This plate joins the ends of two seat rails to a tower post, in one of several heights.

- Datum: halfway between the rails, on the post's centre line.
- The rails are 30 mm square steel tubes. They meet the plate end-on, at +60 and −60 mm.
- The post's front face is 50 mm wide. With the rails at their middle height, its six holes for M8 bolts lie at ±30, ±90 and ±150 mm.
- In the lowest setting, the upper edge of a welded brace meets the post at −104.7 mm.
- The user's weight on the seat pushes the upper rail's end into the post and pulls the lower one off it, with 3.1 kN each.
- Used indoors; the height is set at assembly with hand tools.
- Two per machine, so 400 a year.

The choice of bolt holes comes first. At ±30 mm the lower bolt would be pulled by about 2.9 kN. At ±90 mm, tipping about the plate's upper edge, it is 3.1 kN × 120 / 190 = 2.0 kN, and the heads are easy to reach outside the rails. Holes at ±150 mm would add length and fit the post at one height only; ±90 mm gives three.

The plate ends 10 mm beyond each hole, at ±100 mm. That leaves 4.7 mm for the brace's weld in the lowest setting. At 44 mm it is slightly narrower than the post, and leaves 7 mm beside each rail for its weld.

Thickness is 8 mm. Just inside the lower rail the pull bends the plate by about 44 N·m: 44 N·m / 0.47 cm³ = 94 MPa from this load alone, which leaves S355 room for the stress that the rails' welds add. It is laser cut with 9 mm holes, tumbled to take off the sharp edges, and coated with the rails.

The part in FreeCAD (millimetres):

```python
"""Rail mount."""

import FreeCAD as App
import Part
from FreeCAD import Vector

CLEAR = {3: 3.4, 4: 4.5, 6: 6.6, 8: 9, 10: 11}  # clearance holes by thread
POST_PITCH = 60
POST_HOLES = [473 + k * POST_PITCH for k in range(6)]  # the rails' height is set in these
MOUNT_T, MOUNT_W, MOUNT_END = 8, 44, 10  # its end clears the brace's weld at the lowest setting
RAIL_BOLTS = (POST_HOLES[1], POST_HOLES[4])

span = RAIL_BOLTS[1] - RAIL_BOLTS[0]
length = span + 2 * MOUNT_END
mount = Part.makeBox(MOUNT_W, length, MOUNT_T, Vector(-MOUNT_W / 2, -length / 2, 0))
corners = [e for e in mount.Edges if e.BoundBox.ZLength > MOUNT_T / 2]
mount = mount.makeFillet(4, corners)
for y in (-span / 2, span / 2):
    mount = mount.cut(Part.makeCylinder(CLEAR[8] / 2, MOUNT_T + 2, Vector(0, y, -1)))

result = mount
Part.show(result)
```
